- Finger handle for the quarter-turn valve of a laboratory funnel. It also shows from a distance whether the valve is open.
- It sits in a plain 6.7 mm hole, straight through a round white PTFE head 13.5 mm across. The hole crosses the valve's axis at right angles, and the handle goes in from one side.
- Both ends must serve the fingers alike.
- Turning the valve may take up to 0.2 N m. A careless push puts 30 N sideways on one end.
- A flask's mouth lies 25.5 mm from the valve's axis, so nothing may reach further than 22 mm from that axis.
- Splashes of solvent, up to 60 °C; not wetted in use.
- Needed: 5,000 a year.

One straight bar through the head gives two equal ends and points along the flow. I make it of blue polypropylene, which stands out against the white head and bears splashes. A solid bar this thick would sink in a mould, so it is turned from rod.

It is 34 mm long, which leaves 10.25 mm for a finger on each side and reaches 17 mm from the axis. Two fingers 12 mm out need 0.2 / 0.024 = 8.3 N each.

The seat is 6.8 mm across, 0.1 mm over the hole, and as long as the head is wide. The ends are 6.3 mm, so they pass the hole freely. A 2.5 mm flare between end and seat then leads the press fit in. The press alone won't keep the bar in place: PTFE is slippery and creeps, so the grip of that 0.1 mm slackens with time, and a smooth seat could then slide out. So the middle 10 mm of the seat gets a diamond knurl of 0.5 mm pitch, 6.8 mm across its crests, for the PTFE to settle into. The program draws the seat plain at that diameter, and a comment there calls out the knurl for the turner. With 30 N at the tip, the bar bends with 30 × 10.25 / 30.9 = 10 MPa at the head's face, about a third of the yield. The ends are rounded by 1 mm.

CAD program (OpenSCAD, mm):

```openscad
// Plug grip.

$fn = 96;

HEAD_D = 13.5;
HANDLE_L = 34;
HANDLE_D = 6.3;
HANDLE_END_R = 1;
// the middle 10 of the seat gets a diamond knurl of 0.5 pitch;
// HANDLE_SEAT_D is across its crests, and its teeth are not modelled
HANDLE_SEAT_D = 6.8;
HANDLE_FLARE_L = 2.5;
FLARE_R = 15;

// the rounding between handle and flare, from its tangent points
flare_angle = atan2((HANDLE_SEAT_D - HANDLE_D) / 2, HANDLE_FLARE_L);
tangent_l = FLARE_R * tan(flare_angle / 2);
flare_z = HEAD_D / 2 + HANDLE_FLARE_L;
arc_top_z = flare_z + tangent_l;

// points of an arc about c, from angle a0 to a1 in n steps
function arc(c, r, a0, a1, n) = [
    for (i = [0:n])
        let (a = a0 + (a1 - a0) * i / n)
        c + r * [cos(a), sin(a)]
];

// upper half of the outline, from the end down to the seat
half_outline = concat(
    [[0, HANDLE_L / 2]],
    // the rims of the two ends
    arc([HANDLE_D / 2 - HANDLE_END_R, HANDLE_L / 2 - HANDLE_END_R],
        HANDLE_END_R, 90, 0, $fn / 4),
    arc([HANDLE_D / 2 + FLARE_R, arc_top_z],
        FLARE_R, 180, 180 + flare_angle, 8),
    [[HANDLE_SEAT_D / 2, HEAD_D / 2]]
);

module grip() {
    rotate_extrude()
        polygon(concat(
            half_outline,
            [for (i = [len(half_outline) - 1:-1:0])
                [half_outline[i][0], -half_outline[i][1]]]
        ));
}

grip();
```
